A towed survey board steers by two blades that trail astern, each on an aluminium arm 24 mm wide. From the arm's pivot, x along the arm, M3 screws hold the blade at x 50, 190, 330 and 470, an 8 mm cord hole passes at x 480, and a hub of 48 mm diameter stands round the pivot. In use the pivot is 71 mm above the water, the arm slopes down at 15.5°, and y, across the arm, points down; each blade should have at least 0.012 m² under water. Folded, it has 13 mm between arm and hull, screw heads included. It knocks against stones, and goes from -5 °C to 70 °C in the sun, assembled at 20. The yearly need is 400, for port and starboard together.

Polypropylene sheet bends against a stone and springs back. At 3 mm, with washers and screw heads, it takes about 5 mm of the 13 available. A flat part can be turned over, so one cut shape serves both sides.

The outline is up to 100 mm wide and tapers to the tip. About 0.014 m² of it lies under water, mostly beyond x 250. A round cut-out clears the hub by 0.4 mm.

Plastic and aluminium part company with temperature. From x 50 to 470 the difference is 420 × 0.000127 × 25 = 1.3 mm in frost, and 2.7 mm at 70 °C. So only the screw at x 50 has a round hole, 3.4 mm. The others have slots 7.9 mm long, set 1 mm toward the pivot: that leaves 1.45 mm for shrinking and 3.45 mm for growth. Two 6 mm holes beside the arm take lashings.

The part in build123d (millimetres):

```python
"""Fin blade."""

from build123d import *

CUT_PLAY = 0.4  # gap all round the hub, added to the cut-out's radius
BLADE_T = 3
BLADE = [(520, 5), (470, 19), (360, 32), (180, 35), (60, 32), (14, 23), (-13, -3), (16, -35), (80, -55), (200, -65), (360, -53), (470, -26), (520, -5)]
BLADE_SCREWS = (50, 190, 330, 470)
BLADE_HOLE = 3.4
BLADE_SLOT = 4.5
BLADE_SLOT_BACK = 1
LASHING_HOLES, LASHING_D, CORD_AT, CORD_HOLE = [(260, 22), (400, 20)], 6, 480, 8
HUB_D = 48

with BuildPart() as blade:
    with BuildSketch() as flat:
        with BuildLine():
            edge = Spline(*BLADE)
            TangentArc(BLADE[-1], BLADE[0], tangent=edge % 1)
        make_face()
        Circle(HUB_D / 2 + CUT_PLAY, mode=Mode.SUBTRACT)
        fillet([v for v in flat.vertices() if v.X < HUB_D / 2], BLADE_T)
        for places, d in (([(BLADE_SCREWS[0], 0)], BLADE_HOLE), (LASHING_HOLES, LASHING_D), ([(CORD_AT, 0)], CORD_HOLE)):
            with Locations(*places):
                Circle(d / 2, mode=Mode.SUBTRACT)
        with Locations(*[(x - BLADE_SLOT_BACK, 0) for x in BLADE_SCREWS[1:]]):
            SlotCenterToCenter(BLADE_SLOT, BLADE_HOLE, mode=Mode.SUBTRACT)
    extrude(amount=BLADE_T, dir=(0, 0, 1))

result = blade.part
```
